Two ball bearings sit side by side in a wheel, on a fixed 12 mm pin between the cheeks of a fork. One piece on each side has to keep them in the middle. Design that piece; the same one serves both sides.

The fork's gap is 38 mm, and the bearing pair is 16 mm wide at its centre. The bearings' inner rings are 17.1 mm in outside diameter and stand still; everything beyond them turns. On one side the lugs of a retaining ring, turning with the wheel, come within 9.9 mm of the pin's axis.

Load is only the belt's light side thrust. The fitter slides wheel and spacers into the fork together and then pushes the pin through. Wet air. 24 a year.

The spacer may touch only the part of the bearing that stands still. A 16 mm outside diameter stays within the 17.1 mm inner ring and leaves 1.9 mm to the turning lugs.

Each side has 11 mm between bearing and cheek. I make the spacer 10.9 mm long, so the stack totals 37.8 mm and drops into the 38 mm gap without force, with 0.2 mm of float.

The bore is 12.2 mm, so the pin passes easily once the holes line up. That leaves a 1.9 mm wall, ample for side thrust. It is turned from 304 bar, which stays free of rust on the pin, and the outer edges are chamfered 0.5 mm.

The model, in build123d:

```python
"""Idler spacer."""

from build123d import *

AXLE_D = 12
BEARING_W = 8
FORK_GAP = 38
SPACER_D = 16


def outline(corners):
    """A polygon; a third number rounds that corner."""
    with BuildSketch(mode=Mode.PRIVATE) as sketch:
        with BuildLine():
            Polyline(*[c[:2] for c in corners], close=True)
        make_face()
        for x, y, r in (c for c in corners if len(c) > 2):
            fillet(sketch.vertices().sort_by_distance((x, y, 0))[0], r)
    face = sketch.face()
    return face if face.normal_at().Z > 0 else -face


def turned(points):
    """A solid of revolution about z, from (radius, z) points."""
    with BuildPart(mode=Mode.PRIVATE) as part:
        revolve(Plane.XZ * outline(points), axis=Axis.Z)
    return part.part


EDGE = 0.5  # lead-in
IDLER_SPACER_L = FORK_GAP / 2 - BEARING_W - 0.1
IDLER_SPACER = (SPACER_D, AXLE_D + 0.2, IDLER_SPACER_L)


def sleeve(d, bore, length):
    r = d / 2
    return turned([(bore / 2, 0), (r - EDGE, 0), (r, EDGE), (r, length - EDGE), (r - EDGE, length), (bore / 2, length)])


result = sleeve(*IDLER_SPACER)
```
